Last wheel in a toy's clockwork. It must knock a rocking fork to and fro about 155 times a second, and so hold back the spring.

Datum: its axis and the inside of the case's floor, in mm.
- Bearings of 1.28: one from the floor down to -2.2, one blind, from 5.1 to 6.8. The wheel must stand upright in the lower one alone during assembly.
- Driven by an acetal wheel: module 0.3, 24 teeth, shift -0.5, centre 4.75 away, from 0.2 to 1.2, at 8.5 turns a second. This part turns three times as fast.
- Acetal fork: axis 4.0 away, blade from 1.5 to 2.6. Its two pallet tips lie 2.46 from our axis, 45 degrees either side of the line to the fork.
- From 2.9 up, a large gear's rim passes 1.4 from the axis.

Torque is 0.3 N mm from the spring, or 1.3 if a child forces the knob, and the pivots get a trace of grease. The year's need is 300,000.

A threefold step from 24 teeth means an 8-tooth pinion, turning about 26 times a second. Six star teeth then give 26 × 6, or about 155 beats.

Pinion, star and pivots are one injection moulding. It is PA6, because the driving wheel and the fork are acetal.

The star is 1.1 mm thick, level with the fork's blade. Its tips reach a radius of 2.9 mm and its roots 1.8, so the teeth overlap the pallet tips by about 0.44 mm. The pinion starts 0.2 mm above the floor and runs up to the star, which backs its small teeth. A positive profile shift thickens them.

Pivots are 1.2 mm across. The lower one is 2.2 mm long and fills the deep bearing, so the wheel stands by itself until the upper bearing is lowered on. Above the star only the thin pivot continues, and it clears the large gear's rim. Both tips are chamfered.

CAD program (build123d, mm):

```python
"""Escape wheel. Its axis is z, and z = 0 lies 4.5 above the inside of the case's floor."""

from math import acos, cos, degrees, radians, sin, tan
from build123d import *

def polar(radius, angle, centre=(0, 0)):
    return Vector(centre) + Vector(radius * cos(radians(angle)), radius * sin(radians(angle)))


UP = (Align.CENTER, Align.CENTER, Align.MIN)
LEAD_IN = 0.3
CASE_W = 11
FLOOR = 1
SIDE = CASE_W / 2
GEAR_FLOOR = -SIDE + FLOOR
END_PLAY = 0.1
MODULE, PRESSURE_ANGLE, DEDENDUM, BACKLASH = 0.3, 20, 1.4, 0.08  # the backlash comes off the wheels alone
WHEEL_FLARE, PINION_FLARE = 0.13, 0.04  # by which the teeth widen on each side toward their roots
DRIVE_TEETH, CAM_PINION, CAM_TEETH, MIDDLE_PINION, MIDDLE_TEETH, ESCAPE_PINION = 41, 10, 30, 8, 24, 8
SHIFT, STUB = 0.5, 0.1  # profile shift, and what the pinions' tips lose, in modules
MESH_IN = 0.05  # the bearings stand this much closer, as the teeth push the shafts apart: the contact ratio stays above 1.1 with all play taken up
TO_CAM, TO_MIDDLE, TO_ESCAPE, TO_FORK, FORK_REACH = 232, 348, 20, 53, 4
WIND_AT = Vector(0, 0)
CAM_AT = polar(MODULE * (DRIVE_TEETH + CAM_PINION) / 2 - MESH_IN, TO_CAM, WIND_AT)
MIDDLE_AT = polar(MODULE * (CAM_TEETH + MIDDLE_PINION) / 2 - MESH_IN, TO_MIDDLE, CAM_AT)
ESCAPE_AT = polar(MODULE * (MIDDLE_TEETH + ESCAPE_PINION) / 2 - MESH_IN, TO_ESCAPE, MIDDLE_AT)
FORK_AT = polar(FORK_REACH, TO_FORK, ESCAPE_AT)
TIER_1 = (-4.3, -3.3)
TIER_2 = (-3, -1.9)
PIVOT_D = 1.2
ARBOR_D = 1.8
HOUSING_H = 1.2
PIVOT_TOP = 2.2
ARBORS = {"middle": (MIDDLE_AT, GEAR_FLOOR, -SIDE), "escape": (ESCAPE_AT, GEAR_FLOOR, -SIDE - HOUSING_H), "fork": (FORK_AT, GEAR_FLOOR + HOUSING_H, -SIDE)}
STAR_TEETH, STAR_TIP, STAR_ROOT, STAR_LAND, STAR_FOOT = 6, 2.9, 1.8, 3, 20
GUIDE_AIM = 102


def meshed(angle, teeth, mate_teeth, toward):
    """The angle of a gear that meshes with one at the given angle; toward is the direction from that one to it."""
    return toward + 180 + 180 / mate_teeth - (angle - toward) * teeth / mate_teeth


STRIDE = GUIDE_AIM
MIDDLE_ANGLE = meshed(STRIDE, CAM_TEETH, MIDDLE_PINION, TO_MIDDLE)
ESCAPE_ANGLE = meshed(MIDDLE_ANGLE, MIDDLE_TEETH, ESCAPE_PINION, TO_ESCAPE)
STAR_ANGLE = TO_FORK + 3 - ESCAPE_ANGLE  # on its pinion, so that a tooth rests on a pallet


def rod(d, start, end, at=(0, 0), mode=Mode.ADD):
    """Adds a cylinder along z to the part in hand."""
    with Locations((*tuple(at)[:2], min(start, end))):
        Cylinder(d / 2, abs(end - start), align=UP, mode=mode)


def layer(sketch, start, end, taper=0, mode=Mode.ADD):
    """Extrudes a sketch between two heights in the part in hand."""
    extrude(Plane.XY.offset(start) * sketch, amount=abs(end - start), dir=(0, 0, end - start), taper=taper, mode=mode)


def gear_outline(teeth, pinion=False):
    """An involute spur gear with a tooth along +x."""
    shift, stub, thinning, flare = (SHIFT, STUB, 0, PINION_FLARE) if pinion else (-SHIFT, 0, BACKLASH, WHEEL_FLARE)
    pitch, angle = MODULE * teeth / 2, radians(PRESSURE_ANGLE)
    base, tip, root = pitch * cos(angle), pitch + MODULE * (1 + shift - stub), pitch - MODULE * (DEDENDUM - shift)
    at_pitch = 90 / teeth + degrees((MODULE * shift * tan(angle) - thinning / 2) / pitch)

    def half_tooth(r):
        roll = acos(min(base / r, 1))
        return at_pitch + degrees(tan(angle) - angle - tan(roll) + roll)

    radii = [base + (tip - base) * share for share in (0, 0.15, 0.4, 0.7, 1)]
    foot = half_tooth(base) + degrees(flare / root)
    with BuildSketch() as gear:
        with BuildLine():
            for k in range(teeth):
                middle = 360 * k / teeth
                for side in (-1, 1):
                    flank = [polar(r, middle + side * half_tooth(r)) for r in radii]
                    Spline(flank)
                    TangentArc(flank[0], polar(root, middle + side * foot), tangent=-flank[0])
                CenterArc((0, 0), tip, middle - half_tooth(tip), 2 * half_tooth(tip))
                CenterArc((0, 0), root, middle + foot, 360 / teeth - 2 * foot)
        make_face()
    return gear.sketch


def pivoted_arbor(part, name):
    """Adds an arbor with a chamfered pivot at each end. Its shoulder runs on the case's floor, and its upper tip in the blind bearing."""
    _, face, end = ARBORS[name]
    rod(ARBOR_D, face + END_PLAY, TIER_2[1])
    rod(PIVOT_D, end + END_PLAY, PIVOT_TOP)
    ends = part.edges().group_by(Axis.Z)
    chamfer(ends[0] + ends[-1], LEAD_IN)


with BuildPart() as wheel:
    pivoted_arbor(wheel, "escape")
    layer(gear_outline(ESCAPE_PINION, pinion=True), TIER_1[0], TIER_2[0])
    tooth = ((STAR_ROOT, -STAR_FOOT), (STAR_TIP, -STAR_LAND), (STAR_TIP, STAR_LAND), (STAR_ROOT, STAR_FOOT))
    with BuildSketch(Plane.XY.offset(TIER_2[0])):
        Polygon(*[polar(r, STAR_ANGLE + 360 * k / STAR_TEETH + turn) for k in range(STAR_TEETH) for r, turn in tooth], align=None)
    extrude(amount=TIER_2[1] - TIER_2[0])

result = wheel.part
```
